This part is the middle of a small servo's case and carries motor, sensor and gears. Heights count from its upper seam, x from the output axis.

- Outline x −30 to 10, y ±10; covers meet it at 0 and −16.5.
- Motor, 17 across: axis x −20.25, face at −3, pilot 6 x 1.2, M1.6 screws at y ±5.5, vent hole 1.6 at x −25.75. Its pinion ends at 1.5.
- A 15.35 mm wheel on a 2 mm pin at x −11.25 reaches that pinion at heights 0.4 to 1.2. The pin goes down to −2.2, through a pressed brass bush, 4 across and 1.6 long, that stands 0.2 proud.
- Another 2 mm pin stands above the pinion, from 3.8 up. A gear round it leaves 7 mm inside, up to 5.6.
- Output bearing, 6 mm bore, from 1.65 to 4.65; 184 N sideways.
- Potentiometer, 10 across, on the output axis below −2.4; its 3 mm shaft passes up through the bearing. Two 1.7 mm screws, at x 5, y 5 and x −5, y −5, hold its ears, whose upper faces are at −6.4.
- Control board, 17.4 wide, upper face at −13.5; this part holds it down by its long edges.
- Four 1.7 mm case screws at x −27.5 and 7.5, y ±7.5.
- Dry, greased; 60,000 a year.

Everything here is located from one deck, so one moulding should hold all the seats. At 60,000 a year a mould in PA6-GF30 does that without machining; the sides have 0.5 degrees of draft.

The deck is 1.2 mm thick, but 2.4 mm under the bearing. There 184 N, 3.15 mm above the deck, tips the boss with 580 N mm, so ribs tie it to the walls and to the bush's boss. The bearing boss is bored 3.4 mm for the potentiometer's shaft. Three small crush ribs centre the potentiometer's body under it.

The upper pin needs a footing directly over a turning pinion. I use a hollow post, 6.4 mm outside and 4.4 inside, cut open toward the wheel from 0.9 mm past the motor's axis. The wheel slides in with 0.4 mm to spare at the post and 0.17 mm at the bearing's boss. Above the window the post narrows to 4.8 mm round the pin.

A peg enters the motor's vent hole and lines up its screws. Tapered lips centre the upper cover, with a gap where the wheel goes in.

The model, in build123d:

```python
"""Middle case. Here z counts from the rear face of the whole case, so the upper seam, the brief's height 0, is at z = 27.5."""

import math
from collections import namedtuple
from build123d import *

CASE_L = 40
CASE_W = 20
LEAD_END = 10  # from the output axis to the end that the lead leaves
MOTOR_END = LEAD_END - CASE_L
CASE_X = LEAD_END - CASE_L / 2
REAR_SEAM_Z, GEAR_SEAM_Z, SEAM_BREAK = 11, 27.5, 0.15  # the rims' broken edges make a fine groove at each seam
CORNER_R = 1.5
RECESS_R = 2.2
SCREW_IN = 2.5  # case screws, from the edges
CORNERS = [(x, y * (CASE_W / 2 - SCREW_IN)) for x in (MOTOR_END + SCREW_IN, LEAD_END - SCREW_IN) for y in (1, -1)]
WALL, FLOOR, SKIN = 1, 1.2, 0.8  # sides; deck; how much wider the pad of the motor's peg is than the vent hole
DRAFT = 0.5
LIP_T, LIP_H, LIP_PLAY, LIP_TAPER = 1, 1, 0.04, 6  # the lips taper, so they centre a cover that is 0.1 small
RIB_T, RIB_REACH, RIB_XS = 1, 2.3, (-8, 2)  # ribs that pinch the board; reach from the outside
UNDER_DECK_Z = GEAR_SEAM_Z - FLOOR
DECK_PAD_T, DECK_RIB_T, BOSS_ROOT = 2.4, 0.8, 0.3  # the deck under the lower bearing's boss, its ribs to the walls, and the boss's root
LEAD_IN = 0.3  # mouths of seats and pilots
Gear = namedtuple("Gear", "module teeth shift tip_d backlash angle", defaults=(20,))
FINE_BACKLASH = 0.05  # off the teeth of the first three wheels, for the scatter of the moulded centres
WHEEL_1 = Gear(0.3, 50, -0.4, 15.35, FINE_BACKLASH)
PINION_2, WHEEL_3 = Gear(0.4, 9, 0.5, 4.7, 0.02), Gear(0.4, 36, -0.5, 14.8, FINE_BACKLASH)
PINION_3, OUTPUT_WHEEL = Gear(0.5, 11, 0.5, 6.95, 0.02), Gear(0.5, 34, -0.5, 17.4, 0.03)
MIDDLE_X = -PINION_3.module * (PINION_3.teeth + OUTPUT_WHEEL.teeth) / 2
MOTOR_X = MIDDLE_X - PINION_2.module * (PINION_2.teeth + WHEEL_3.teeth) / 2
PIN_D = 2
MIDDLE_PIN_L, POST_PIN_L, PIN_FLOAT = 13.8, 7.8, 0.1  # both pins stand in blind sockets, and are captive between deck and cover
BUSH_D = 4
BUSH_L = 1.6
BUSH_BOSS_D = 5.8
BUSH_PROUD = 0.2
PUSH_FIT = 0.02  # play of a captive part in its moulded seat; at the tight end of the mould's scatter it is a light press
END_PLAY, PINION_PROUD = 0.1, 0.1
GEAR_FLOAT = 3 * END_PLAY  # along each pin; at either end of it the gears' faces stay 0.2 apart
PINION_1_Z = GEAR_SEAM_Z + BUSH_PROUD + END_PLAY
PINION_1_L = 3.2
PINION_3_Z = PINION_1_Z + PINION_1_L + END_PLAY
PINION_3_L = 6.4
GEARS_TOP_Z = PINION_3_Z + PINION_3_L
COVER_BUSH_Z = GEARS_TOP_Z + END_PLAY
PINS_TOP_Z = COVER_BUSH_Z + BUSH_L - PIN_FLOAT
WHEEL_2_Z = 29.3
HAT_H = 5.4
HAT_TOP = 1.5
PINION_2_Z = WHEEL_2_Z + HAT_H - HAT_TOP - PINION_PROUD
TOWER_D, TOWER_BORE, TOWER_NECK, WINDOW_Z = 6.4, 4.4, 4.8, 29.3  # hollow post over the motor pinion
WINDOW_X = MOTOR_X + 0.9  # the post is open from here on, so the first wheel slides straight in with 0.4 to spare
BEARING_BORE = 6
BEARING_W = 3
OUTPUT_Z = 29.15
DECK_BOSS_Z = OUTPUT_Z + BEARING_W - 0.1
SHOULDER_D = 6.8
Screw = namedtuple("Screw", "d length head_d head_h point")
CASE_SCREW, POT_SCREW = Screw(1.7, 32, 3.2, 1.41, 1.36), Screw(1.7, 4, 3.2, 1.41, 1.36)
MOTOR_SCREW = Screw(1.6, 5, 3.2, 1.3, 0.2)
PILOT, SCREW_PLAY = 0.8, 0.2  # pilot hole as a share of the thread; clearance of a through hole
MOTOR_D = 17
MOTOR_Z = 24.5
MOTOR_BOSS_D = 6
MOTOR_SCREW_Y = 5.5
MOTOR_VENT_X, MOTOR_VENT_D, MOTOR_PEG_L = -5.5, 1.6, 1  # a peg of the deck enters this hole in the can's face, and lines up the screw holes
CRADLE_ANGLE, CRADLE_Z, SEAT_PLAY = 40, 12, 0.2
POT_D, POT_H, POT_EAR_T, POT_SHAFT_D, POT_EAR = 10, 4, 0.6, 3, 5
POT_SCREWS = [(POT_EAR, POT_EAR), (-POT_EAR, -POT_EAR)]
POT_FACE_Z, POT_PILOT_L = GEAR_SEAM_Z - DECK_PAD_T, 2.4
CRUSH_RIB_D, CRUSH = 0.8, 0.08  # three crush ribs in its pilot centre it under the bearing's boss; their interference on the diameter
POT_BACK_Z = POT_FACE_Z - POT_H - POT_EAR_T
BOARD_Z = 13
BOARD_T = 1
ON_FLOOR = (Align.CENTER, Align.CENTER, Align.MIN)


def level(z):
    return Plane.XY.offset(z)


def polar(r, angle):
    return r * math.cos(angle), r * math.sin(angle)


def half_section(*points):
    """Section of a turned piece, from (diameter, z) points."""
    with BuildSketch(Plane.XZ) as section:
        Polygon(*[(d / 2, z) for d, z in points], align=None)
    return section.sketch


def drafted(sketch, height, angle=DRAFT):
    """The sketch raised by the height (lowered, if it is negative), its sides leaning in."""
    root = Plane(sketch.faces()[0].center(), z_dir=(0, 0, height))
    prisms = [Solid.extrude(face, (0, 0, height)) for face in sketch.faces()]
    return [prism.draft(prism.faces().sort_by(Axis.Z)[1:-1], root, angle) for prism in prisms]


def case_outline(z, inset=0):
    with BuildSketch(level(z)) as outline:
        with Locations((CASE_X, 0)):
            RectangleRounded(CASE_L - 2 * inset, CASE_W - 2 * inset, max(CORNER_R - inset, 0.6))
    return outline.sketch


def board_ribs(z, inset):
    with BuildSketch(level(z)) as ribs:
        with Locations(*[(x, way * (CASE_W - inset - RIB_REACH) / 2) for x in RIB_XS for way in (1, -1)]):
            Rectangle(RIB_T, RIB_REACH - inset)
    return ribs.sketch


def circles(z, d, centres=((0, 0),)):
    with BuildSketch(level(z)) as rounds:
        with Locations(*centres):
            Circle(d / 2)
    return rounds.sketch


def sector(z, inner_d, outer_d, half_angle):
    """Part of a ring round the motor's axis, on the side toward the middle pin."""
    with BuildSketch(level(z)) as part:
        with Locations((MOTOR_X, 0)):
            Circle(outer_d / 2)
            if inner_d:
                Circle(inner_d / 2, mode=Mode.SUBTRACT)
            Polygon((0, 0), *[polar(2 * outer_d, math.radians(a)) for a in (-half_angle, 0, half_angle)], align=None, mode=Mode.INTERSECT)
    return part.sketch


def post_window(z):
    """What is cut from the post on the side toward the middle pin."""
    with BuildSketch(level(z)) as window:
        with Locations((MOTOR_X, 0)):
            Circle(TOWER_D / 2 + 0.05)
        with Locations((WINDOW_X, 0)):
            Rectangle(TOWER_D, 2 * TOWER_D, align=(Align.MIN, Align.CENTER), mode=Mode.INTERSECT)
    return window.sketch


def peg(d, length):
    """A locating peg on z = 0, with a lead-in at its tip."""
    with BuildPart() as pin:
        revolve(half_section((0, 0), (d, 0), (d, length - LEAD_IN), (d - LEAD_IN, length), (0, length)), Axis.Z)
    return pin.part


motor, middle, down = [(MOTOR_X, 0)], [(MIDDLE_X, 0)], (0, 0, -1)
motor_screws = [(MOTOR_X, y) for y in (MOTOR_SCREW_Y, -MOTOR_SCREW_Y)]
tower_z, boss_d = PINION_2_Z + END_PLAY - GEAR_FLOAT, BEARING_BORE - PUSH_FIT
pilot_z, pilot_d, motor_pilot_d = POT_FACE_Z - POT_PILOT_L, POT_D + SEAT_PLAY, MOTOR_BOSS_D + 2 * PUSH_FIT
with BuildPart() as case:
    add(drafted(case_outline(REAR_SEAM_Z), GEAR_SEAM_Z - REAR_SEAM_Z))
    chamfer(case.edges().group_by(Axis.Z)[0] + case.edges().group_by(Axis.Z)[-1], SEAM_BREAK)
    add(drafted(case_outline(REAR_SEAM_Z, WALL), UNDER_DECK_Z - REAR_SEAM_Z), mode=Mode.SUBTRACT)
    fillet(case.edges().filter_by_position(Axis.Z, UNDER_DECK_Z - 0.01, UNDER_DECK_Z + 0.01), 0.35)
    # lips that locate the gear cover; gear 1 slides in through the gap between them
    with BuildSketch(level(GEAR_SEAM_Z), mode=Mode.PRIVATE) as lips:
        with Locations((CASE_X, 0)):
            Rectangle(CASE_L - 2 * (WALL + LIP_PLAY), CASE_W - 2 * (WALL + LIP_PLAY))
            Rectangle(CASE_L - 2 * (WALL + LIP_PLAY + LIP_T), CASE_W - 2 * (WALL + LIP_PLAY + LIP_T), mode=Mode.SUBTRACT)
        with Locations(*CORNERS):
            Rectangle(2 * RECESS_R, 2 * RECESS_R, mode=Mode.SUBTRACT)
        with Locations(*middle):
            Rectangle(WHEEL_1.tip_d + 1, CASE_W, mode=Mode.SUBTRACT)
    add(drafted(lips.sketch, LIP_H, LIP_TAPER))
    # under the deck: the motor's pads, peg and cradle, and the board's ribs
    with BuildSketch(level(UNDER_DECK_Z)):
        with Locations(*motor):
            Circle(MOTOR_BOSS_D / 2 + FLOOR)
            SlotCenterToCenter(2 * MOTOR_SCREW_Y, MOTOR_SCREW.d + 2 * WALL, rotation=90)
        SlotCenterPoint((MOTOR_X + MOTOR_VENT_X / 2, 0), (MOTOR_X + MOTOR_VENT_X, 0), MOTOR_VENT_D + SKIN)
        with Locations(*middle):
            Circle(BUSH_BOSS_D / 2)
    extrude(amount=MOTOR_Z - UNDER_DECK_Z)
    with Locations(Pos(MOTOR_X + MOTOR_VENT_X, 0, MOTOR_Z) * Rot(180, 0, 0)):
        add(peg(MOTOR_VENT_D - SEAT_PLAY / 2, MOTOR_PEG_L))
    add(drafted(sector(UNDER_DECK_Z, MOTOR_D + SEAT_PLAY, MOTOR_D + SEAT_PLAY + 2.2 * WALL, CRADLE_ANGLE), CRADLE_Z - UNDER_DECK_Z))
    add(drafted(board_ribs(UNDER_DECK_Z, 0.6 * WALL), BOARD_Z + BOARD_T - UNDER_DECK_Z))
    # pad under the lower bearing, tied by ribs to three walls and the bush's boss; in it the potentiometer's pilot, beside it its screw bosses
    extrude(circles(UNDER_DECK_Z, pilot_d + 2 * WALL), UNDER_DECK_Z - pilot_z, dir=down)
    with BuildSketch(level(UNDER_DECK_Z), mode=Mode.PRIVATE) as ribs:
        Rectangle(DECK_RIB_T, CASE_W - 1.2 * WALL)
        with Locations((LEAD_END - 0.6 * WALL, 0)):
            Rectangle(LEAD_END - MIDDLE_X - WALL, DECK_RIB_T, align=(Align.MAX, Align.CENTER))
    add(drafted(ribs.sketch, pilot_z - UNDER_DECK_Z))
    add(drafted(circles(UNDER_DECK_Z, 2 * POT_SCREW.d + 0.3, POT_SCREWS), POT_FACE_Z - POT_H - UNDER_DECK_Z))
    revolve(half_section((0, POT_FACE_Z), (pilot_d, POT_FACE_Z), (pilot_d, pilot_z + LEAD_IN), (pilot_d + LEAD_IN, pilot_z), (0, pilot_z)), Axis.Z, mode=Mode.SUBTRACT)
    with Locations(Pos(0, 0, POT_FACE_Z) * Rot(180, 0, 0)):
        with PolarLocations((POT_D - CRUSH + CRUSH_RIB_D) / 2, 3):
            add(peg(CRUSH_RIB_D, POT_PILOT_L - 2 * LEAD_IN))
    extrude(circles(UNDER_DECK_Z, PILOT * POT_SCREW.d, POT_SCREWS), UNDER_DECK_Z - POT_BACK_Z, dir=down, mode=Mode.SUBTRACT)
    # boss of the lower bearing, braced to the lips and bored for the potentiometer's shaft
    revolve(half_section((0, GEAR_SEAM_Z), (SHOULDER_D + 2 * BOSS_ROOT, GEAR_SEAM_Z), (SHOULDER_D, GEAR_SEAM_Z + BOSS_ROOT), (SHOULDER_D, OUTPUT_Z), (boss_d, OUTPUT_Z),
                         (boss_d, DECK_BOSS_Z - LEAD_IN), (BEARING_BORE - 2 * LEAD_IN, DECK_BOSS_Z), (0, DECK_BOSS_Z)), Axis.Z)
    with BuildSketch(level(GEAR_SEAM_Z)):
        Rectangle(2 * DECK_RIB_T, CASE_W - 2 * WALL - LIP_T)
    extrude(amount=LIP_H)
    extrude(circles(POT_FACE_Z, POT_SHAFT_D + 0.4), DECK_BOSS_Z - POT_FACE_Z, mode=Mode.SUBTRACT)
    # post over the motor pinion, with its window toward gear 1; the motor's pilot
    extrude(circles(GEAR_SEAM_Z, TOWER_D, motor), WINDOW_Z + WALL - GEAR_SEAM_Z)
    extrude(circles(WINDOW_Z + WALL, TOWER_NECK, motor), tower_z - WINDOW_Z - WALL)
    extrude(circles(MOTOR_Z, TOWER_BORE, motor), WINDOW_Z - MOTOR_Z, mode=Mode.SUBTRACT)
    extrude(post_window(MOTOR_Z), WINDOW_Z - MOTOR_Z, mode=Mode.SUBTRACT)
    extrude(circles(MOTOR_Z, motor_pilot_d, motor), UNDER_DECK_Z - MOTOR_Z, mode=Mode.SUBTRACT)
    with Locations((MOTOR_X, 0, MOTOR_Z)):
        Cone(motor_pilot_d / 2 + LEAD_IN, motor_pilot_d / 2, LEAD_IN, align=ON_FLOOR, mode=Mode.SUBTRACT)
    # sockets of the pins and the bush; screw holes
    extrude(circles(PINS_TOP_Z - POST_PIN_L, PIN_D + PUSH_FIT, motor), POST_PIN_L, mode=Mode.SUBTRACT)
    extrude(circles(PINS_TOP_Z - MIDDLE_PIN_L, PIN_D + 2 * PUSH_FIT, middle), MIDDLE_PIN_L, mode=Mode.SUBTRACT)
    extrude(circles(GEAR_SEAM_Z + BUSH_PROUD - BUSH_L, BUSH_D, middle), BUSH_L, mode=Mode.SUBTRACT)
    extrude(circles(MOTOR_Z, MOTOR_SCREW.d + SCREW_PLAY, motor_screws), GEAR_SEAM_Z - MOTOR_Z, mode=Mode.SUBTRACT)
    extrude(circles(UNDER_DECK_Z, CASE_SCREW.d + SCREW_PLAY, CORNERS), FLOOR, mode=Mode.SUBTRACT)

result = case.part
```
